Each linear drive in our robot hand pushes a ground stainless rod, 5.95 mm in diameter, out of an 8 mm bore in an aluminium housing. Something has to guide the rod at the bore's mouth. It goes in after the rod, over its free end, and stays there.

Behind it slides the rod's head, 7.7 mm across, which comes to about 2.7 mm from the mouth at full stroke. The drive pivots at both ends, so only pivot friction loads the rod sideways: allow 30 N. The stroke is about 12 mm at 10 mm/s, for 100,000 grips, greased once. There are six drives in a hand and 1,000 hands a year.

The rod slides slowly under a small side load, so a plain ring is enough. Phosphor bronze runs well on ground stainless with grease, and at 6,000 a year the ring is turned, reamed and parted off bar in one chucking, which keeps bore and outside concentric.

- The bore is 6.0 mm, 0.05 mm over the rod.
- The outside is 7.96 mm. The 0.04 mm in the housing's bore is for retaining compound; a press fit could close the bore on the rod.
- The length is 2.5 mm, nearly all that the rod's head leaves free. The pressure is 30 / (6 × 2.5) = 2 MPa, low for bronze.
- Both outer edges are chamfered by 0.2 mm, so that the ring enters the bore either way round.

The part in FreeCAD (millimetres):

```python
"""Rod guide."""

import FreeCAD as App
import Part
from FreeCAD import Vector

BOND_PLAY = 0.04  # of seats that take retaining compound
THRUST_D = 8
GUIDE_L = 2.5
ROD_D = 6


def sleeve_profile(bore, d, z0, z1, edge=0.2):
    return [(bore / 2, z0), (d / 2 - edge, z0), (d / 2, z0 + edge), (d / 2, z1 - edge), (d / 2 - edge, z1), (bore / 2, z1)]


profile = sleeve_profile(ROD_D, THRUST_D - BOND_PLAY, 0, GUIDE_L)

points = [Vector(r, 0, z) for r, z in profile]
face = Part.Face(Part.makePolygon(points + points[:1]))
piece = face.revolve(Vector(0, 0, 0), Vector(0, 0, 1), 360)

result = piece
Part.show(result)
```
